Right half of a toy robot's gear case. Positions are (rearward, height); widths run right from the midplane, where the left half meets it.

- Left half's 2.3 × 8 screws, heads seated 2.6 left of the midplane, with 4.8 recesses for this half's posts ending 1 left of it: (9.5, 105.6), (−8.8, 110.6), (−8.2, 145.9).
- Upright motor: axis 6 back, face at 147.7, 25 long, 15.1 wide, 20.1 deep, bosses 6.1, terminals 2 wide on top, 6.6 ahead of and behind the axis.
- Gear pins 2 × 18: (6, 135.1), (−4, 135.1), (−6, 123.8); their gears reach 7.4, 1.3 and 0.6.
- Crank shaft, 3 mm: (4, 118).
- 4 mm pins with 5.3 × 1.2 collars on the midplane: (4, 98) for the leg lever at width 15 to 18, (−6, 105) for a link from 19.5.
- Shoulder stub: 4.2 bore at (0, 161.5), from width 10.6.
- Torso sockets, 4.15: 13.5 and 18 ahead at heights 105.3 and 126, 18 behind at 120 and 152.
- The lever, 10.4 wide up to 29 above its pin, swings 7.2°; stop it before 9° against 70 N, 81 below the pin.
- 100,000 yearly.

This half is frame, bearing block and end stop at once. Acetal lets the shaft run straight in the wall, and moulding puts every centre in one tool.

The case is 10 mm wide on this side with 1.5 walls, so the motor's 15.1 fits between the halves. Bosses carry the gear pins and end 0.2 short of the second and third gears. The first gear's boss ends only 0.02 short of it, because the motor's pinion pushes it there. The pins' collars are shut in at the midplane, and long bosses support them out to the lever and the link, with 0.2 of play. Half pegs locate the case in the torso, and a spigot steadies the shoulder stub.

A notched rib, 5 thick, catches the lever at 7.9°, from 27 above its pin. The force there is 70 × 81 / 27 = 210 N, 2.5 from the notch's floor. With the rib 3 thick, a lug would average 3.4 × 3 and reach about 90 MPa before the 1 mm fillets help. This is over a third above acetal's tensile yield of some 65 MPa. At 5 thick the lug averages 3.3 × 5, which gives about 58 MPa before the fillets help, and it must still be tested. For this the lever's designer is asked to keep its 10.4 up to 32 above its pin, or it would press only the lowest 2 of the 5. The left half's designer is asked for the same rib, as its lever pushes as hard.

The rib's top is at 129; the arm's rocker above it comes no lower than 132.5, so there is room. Between its lugs it is cored from inside the case to walls of 1.5, as 5 solid on a 1.5 wall could sink and pull the shaft's bore out of place. Its ends stay solid to carry the lugs, so the seat of the gear pin at (−6, 123.8), beside one of them, must be measured on the first mouldings.

The part in build123d (millimetres):

```python
"""Gear case right. x runs rearward, y is the height, and z runs left from the midplane, so widths to the right are negative z."""

import math
from build123d import *

WALL = 1.5  # all shells
DRAFT = 1.5  # outer faces, degrees
RIB_DRAFT = 0.6  # ribs, bosses and bores
PLAY = 0.2  # running clearance of moulded pieces
SCREW_LENGTH = 8  # tapping screw 2.3 x 8
PILOT, THROUGH, WELL, POST = 1.8, 2.6, 4.8, 4.6  # diameters at a screw
WELL_WALL, WELL_FLOOR, NEST = 1.1, 1.6, 0.8  # the post's tip nests in the end of the well
CUT, KEEP = Mode.SUBTRACT, Mode.INTERSECT


def slope(degrees):
    return math.tan(math.radians(degrees))


def polar(radius, degrees, centre=(0, 0)):
    return centre[0] + radius * math.cos(math.radians(degrees)), centre[1] + radius * math.sin(math.radians(degrees))


def rect(x0, x1, y0, y1):
    return [(x0, y0), (x1, y0), (x1, y1), (x0, y1)]


def inset(points, by):
    """The polygon, anticlockwise, with every side moved inward."""
    if sum(a[0] * b[1] - a[1] * b[0] for a, b in zip(points, points[1:] + points[:1])) < 0:
        points = points[::-1]
    out = []
    for a, b, c in zip(points[-1:] + points, points, points[1:] + points[:1]):
        u, v = (Vector(b) - Vector(a)).normalized(), (Vector(c) - Vector(b)).normalized()
        shift = Vector(-u.Y - v.Y, u.X + v.X) * (by / (1 + u.dot(v)))
        out.append((b[0] + shift.X, b[1] + shift.Y))
    return out


def outline(points, by, height, corner):
    """A closed wire, inset, at height(x, y). Its corners are blended over that length; a negative length draws it as one curve."""
    plain, spots = inset(points, 0), [Vector(x, y, height(x, y)) for x, y in inset(points, by)]
    if not corner:
        return Wire.make_polygon(spots)
    sides = [math.dist(a, b) for a, b in zip(plain, plain[1:] + plain[:1])]
    share, edges, knots, run = [min(abs(corner) / side, 0.5) for side in sides], [], [], [0]
    for k, here in enumerate(spots):
        before, after = spots[k - 1], spots[(k + 1) % len(spots)]
        edges.append(Edge.make_bezier(here + (before - here) * share[k - 1], here, here + (after - here) * share[k]))
        stretches = [(edges[-1], 0.9 * (share[k - 1] * sides[k - 1] + share[k] * sides[k]), 2)]
        if share[k] < 0.45 or corner > 0 and share[k] < 0.5:
            edges.append(Edge.make_line(here + (after - here) * share[k], after + (here - after) * share[k]))
            long = sides[k] * (1 - 2 * share[k])
            stretches.append((edges[-1], long, min(math.ceil(long / abs(corner) / 1.5), 6)))
        for edge, long, count in stretches:
            knots += [edge @ (i / count) for i in range(count)]
            run += [run[-1] + long * (i + 1) / count for i in range(count)]
    return Wire(edges if corner > 0 else [Edge.make_spline(knots, periodic=True, parameters=run)])


def tiers(points, levels, corner=0):
    """A solid through copies of one outline; levels are (z, inset)."""
    return Solid.make_loft([outline(points, by, lambda x, y: z, corner) for z, by in levels], ruled=True)


def prism(points, z0, z1, draft=DRAFT, corner=0, by=0):
    """The outline at z0, narrowing toward z1."""
    return tiers(points, [(z0, by), (z1, by + abs(z1 - z0) * slope(draft))], corner)


def turned(profile, x=0, y=0):
    """A solid of revolution about z through (radius, z) points."""
    section = Face(Wire.make_polygon([(r, 0, z) for r, z in profile]))
    return Solid.revolve(section, 360, Axis.Z).rotate(Axis.Z, 100).translate((x, y, 0))


def peg(x, y, d, z0, z1, draft=RIB_DRAFT):
    """A round peg, d across at z0 and narrowing toward z1."""
    return turned([(0, z0), (d / 2, z0), (d / 2 - abs(z1 - z0) * slope(draft), z1), (0, z1)], x, y)


def lying(profile, at, way):
    """A solid of revolution about a line along the parting; profile is (radius, distance along it)."""
    way = Vector(way).normalized()
    level = Vector(-way.Y, way.X, 0).normalized()
    side = level * 0.6 + level.cross(way) * 0.8
    return Solid.revolve(Face(Wire.make_polygon([Vector(at) + way * s + side * r for r, s in profile])), 360, Axis(at, way))


def rod(d, s0, s1, at, way):
    return lying([(0, s0), (d / 2, s0), (d / 2, s1), (0, s1)], at, way)


def half(side, z=0):
    """All that lies on one side of the parting."""
    return Solid.make_box(600, 600, 200, Plane((-300, -300, z if side > 0 else z - 200)))


def common(body, *tools):
    with BuildPart(mode=Mode.PRIVATE) as shared:
        join(body)
        join(*tools, mode=KEEP)
    return shared.part


def post(x, y, tip, side, d=POST):
    return peg(x, y, d, tip, 48 * side, -RIB_DRAFT)


def pilot(x, y, tip, side, depth=SCREW_LENGTH):
    """The core hole of a post, with a lead-in."""
    return turned([(0, tip - side), (PILOT / 2 + 0.25, tip - side), (PILOT / 2 + 0.25, tip), (PILOT / 2, tip + side * 0.3), (PILOT / 2 - depth * slope(0.5), tip + side * depth), (0, tip + side * depth)], x, y)


def well_tube(x, y, tip, side):
    """The outside of a screw well whose end nests over a post with its tip at z = tip."""
    return peg(x, y, WELL + 2 * WELL_WALL, tip - side * NEST, side * 48, -RIB_DRAFT)


def well_bore(x, y, tip, side, more=0):
    return peg(x, y, WELL + 2 * more, tip + side * (WELL_FLOOR - more), side * 50, -RIB_DRAFT)


def well_holes(x, y, tip, side):
    """Head room, screw hole and nest of a well."""
    return [well_bore(x, y, tip, side), peg(x, y, THROUGH, tip - side / 2, tip + side * 3, 0), peg(x, y, POST + PLAY, tip, tip - side * 1.5, -5)]


def join(*shapes, mode=Mode.ADD):
    """Adds shapes to the piece that is being built, or cuts or keeps them."""
    add([s for shape in shapes for s in shape.solids()], mode=mode, clean=False)


SHOULDER = (0, 161.5)
HIP = (4, 98)
ANKLE = (15, 17)
LINK_OFFSET = (-10, 7)  # of both ends of the parallel link
LINK_TOP, LINK_FOOT = ((y + LINK_OFFSET[0], z + LINK_OFFSET[1]) for y, z in (HIP, ANKLE))
CRANK_REACH = 20
CRANK = (HIP[0], HIP[1] + CRANK_REACH)
LEVER_X = 15
LINK_X = 19.5
BAR = 3
MODULE = 0.5
PINION_TEETH = 10
SECOND_TEETH = 30
WHEEL_TEETH = 36
THIRD_ANGLE, SECOND_ANGLE = 150, 80  # lines of centres
THIRD = polar(MODULE * (PINION_TEETH + WHEEL_TEETH) / 2, THIRD_ANGLE, CRANK)
SECOND = polar(MODULE * (PINION_TEETH + WHEEL_TEETH) / 2, SECOND_ANGLE, THIRD)
CROWN = polar(MODULE * (PINION_TEETH + SECOND_TEETH) / 2, 0, SECOND)
MOTOR_FACE = CROWN[1] + 12.6
CASE_HALF = 10
CASE_BACK = 17.8
CASE_PEGS = {1: [(105.3, 13.4), (126, 17.8)], -1: [(120, CASE_BACK), (152, CASE_BACK)]}  # height and root of the pegs, in front and behind
CASE_PEG_D = 4
STUB_BORE = 4.2
PIN_D = 2


def bore(d, z0=-30, z1=30, x=0, y=0):
    return peg(x, y, d, z0, z1, 0)


CASE = [(-1, 93.5), (9, 93.5), (13.5, 99), (CASE_BACK, 111), (CASE_BACK, MOTOR_FACE + 26.9), (-5.7, MOTOR_FACE + 26.9), (-5.7, 153), (-12.3, 149), (-14.4, 140), (-17.8, 129), (-17.8, 117.5), (-13.4, 109.5), (-13.4, 104), (-8.5, 98.5)]
CASE_SCREWS = [(9.5, 105.6), (-8.8, 110.6), (-8.2, 145.9)]
SHAFT_D = 3
HIP_PIN_D = 4
HIP_COLLAR = 1.2
GEAR_PIN = 18  # ISO 2338, ordered +0 / -0.2 in length for its blind seats
CROWN_SPAN, SECOND_SPAN, THIRD_SPAN = (-7.4, 0.7), (-1.3, 7.6), (-0.6, 7.6)  # along their pins
CROWN_FLOAT = (0.02, 0.25)
LEVER_HEAD, LEVER_STOP_AT, LEVER_STOP = 10.4, 27, 7.9  # its width above the hip; two lugs of the case, so far above the hip, catch a forced leg at that angle
STOP_HALF, STOP_THICK, STOP_FILLET = 12.5, 5, 1  # the lugs are the ends of one rib, which runs under the lever
STOP_CORE = 7  # the rib is cored so far each way, clear of the lugs' roots and the third gear's boss
MOTOR_FLATS = 15.1
MOTOR_BODY = 25
MOTOR_BOSS = 6.1


def case_shell(side, wall):
    return prism(CASE, -side * wall, side * (CASE_HALF - wall), 1, 2, by=wall - 0.1 * bool(wall))


def case_notches(side, more=0):
    """Seat of the motor's upper boss, and the ways out for its terminals."""
    top = MOTOR_FACE + MOTOR_BODY
    return [rod(MOTOR_BOSS + 0.04 + 2 * more, top - 1, top + 3, (CROWN[0], 0, 0), (0, 1, 0)),
            *[prism(rect(CROWN[0] + s * 6.6 - 1, CROWN[0] + s * 6.6 + 1, top - 0.5, top + 3), -side, side * (1.6 + more), 0, by=-more) for s in (1, -1)]]


def pin_seat(d, z0, z1, at):
    """It fits over the first 3, then opens with its draft."""
    r, fit = d / 2, z0 + math.copysign(3, z1 - z0)
    return turned([(0, z0), (r, z0), (r, fit), (r + abs(z1 - fit) * slope(0.55), z1), (0, z1)], *at)


def lever_stop(side):
    """A rib across the case, with a notch in which the leg lever swings."""
    edge = lambda way, up: polar(math.hypot(LEVER_HEAD / 2, up), 90 - way * (LEVER_STOP + math.degrees(math.atan2(LEVER_HEAD / 2, up))), HIP)
    low, top = edge(1, LEVER_STOP_AT)[1], side * (LEVER_X + BAR)
    swing = [edge(way, LEVER_STOP_AT + up) for way, up in ((-1, -1), (1, -1), (1, STOP_THICK + 1), (-1, STOP_THICK + 1))]
    with BuildPart(mode=Mode.PRIVATE) as notch:
        join(prism(swing, top, side * (LEVER_X - STOP_FILLET), RIB_DRAFT))
        fillet(notch.edges().group_by(Axis((0, 0, 0), (0, 0, side)))[0].sort_by(SortBy.LENGTH)[:2], STOP_FILLET)
    with BuildPart(mode=Mode.PRIVATE) as stop:
        join(prism(rect(HIP[0] - STOP_HALF, HIP[0] + STOP_HALF, low, low + STOP_THICK), top, side * (CASE_HALF - 0.5), -RIB_DRAFT))
        join(notch.part, mode=CUT)
    return stop.part


def stop_core(side):
    """The room in the rib between its lugs, open to the inside of the case, which keeps the walls even."""
    low = polar(LEVER_HEAD / 2, -LEVER_STOP, polar(LEVER_STOP_AT, 90 - LEVER_STOP, HIP))[1]  # the rib's lower side
    return prism(rect(HIP[0] - STOP_CORE, HIP[0] + STOP_CORE, low + WALL, low + STOP_THICK - WALL), side * (CASE_HALF - WALL - 0.5), side * (LEVER_X - STOP_FILLET - WALL), RIB_DRAFT)


side = -1

inner = CASE_HALF - WALL
end = lambda span: span[side > 0] + side * (CROWN_FLOAT[side > 0] if span == CROWN_SPAN else PLAY)
with BuildPart() as case:
    join(case_shell(side, 0))
    join(*[lying([(0, 0), (CASE_PEG_D / 2, 0), (CASE_PEG_D / 2, long + 0.7), (CASE_PEG_D / 2 - 0.3, long + 1), (0, long + 1)], (-way * (root - 1), y, 0), (-way, 0, 0)) - half(-side)
           for way, long in ((1, 3), (-1, 1.6)) for y, root in CASE_PEGS[way]])
    join(case_shell(side, WALL), mode=CUT)
    join(*[peg(*at, 6.4, side * (HIP_COLLAR / 2 + 0.1), side * (inner + 0.5), -RIB_DRAFT) for at in (HIP, LINK_TOP)], lever_stop(side))
    join(peg(*HIP, 7.2, side * (LEVER_X - PLAY), side * (CASE_HALF - 0.5), -DRAFT), peg(*LINK_TOP, 6.6, side * (LINK_X - PLAY), side * (CASE_HALF - 0.5), -RIB_DRAFT),
         turned([(0, side * 9.5), (STUB_BORE / 2 - 0.1, side * 9.5), (STUB_BORE / 2 - 0.2, side * 16.5), (1.4, side * 17), (0, side * 17)], *SHOULDER))
    join(*[peg(*at, 4, end(span), side * (inner + 0.5), -DRAFT) for at, span in ((CROWN, CROWN_SPAN), (SECOND, SECOND_SPAN), (THIRD, THIRD_SPAN))])
    join(prism(rect(-7, CASE_BACK - 0.7, MOTOR_FACE - 1.3, MOTOR_FACE - 0.1), 0, side * (inner + 0.5), -0.5) - rod(MOTOR_BOSS + 0.04, 140, 150, (CROWN[0], 0, 0), (0, 1, 0)),
         *[prism(rect(CROWN[0] - 5, CROWN[0] + 5, y, y + 1.2), side * (MOTOR_FLATS / 2 + 0.03), side * (inner + 0.5), 0) for y in (MOTOR_FACE + 3, MOTOR_FACE + 16)])
    reach = prism(CASE, -2 * side, side * (inner + 0.7), 1, 2, by=0.6)
    join(common(reach, *[post(x, y, side, -1) if side < 0 else well_tube(x, y, 1, 1) for x, y in CASE_SCREWS]) if side > 0 else Compound([peg(x, y, POST, 1, -inner - 0.5, -RIB_DRAFT) for x, y in CASE_SCREWS]))
    join(*[hole for x, y in CASE_SCREWS for hole in (well_holes(x, y, 1, 1) if side > 0 else [pilot(x, y, 1, -1)])], *case_notches(side), mode=CUT)
    join(*[bore(PIN_D + 0.03, side * (GEAR_PIN / 2 + 0.05), -side * 5, *at) for at in (CROWN, SECOND, THIRD)], *[pin_seat(HIP_PIN_D + 0.05, side * tip, 0, at) for at, tip in ((HIP, LEVER_X), (LINK_TOP, LINK_X))],
         bore(SHAFT_D + 0.1, -30, 30, *CRANK), stop_core(side), mode=CUT)

result = case.part
```
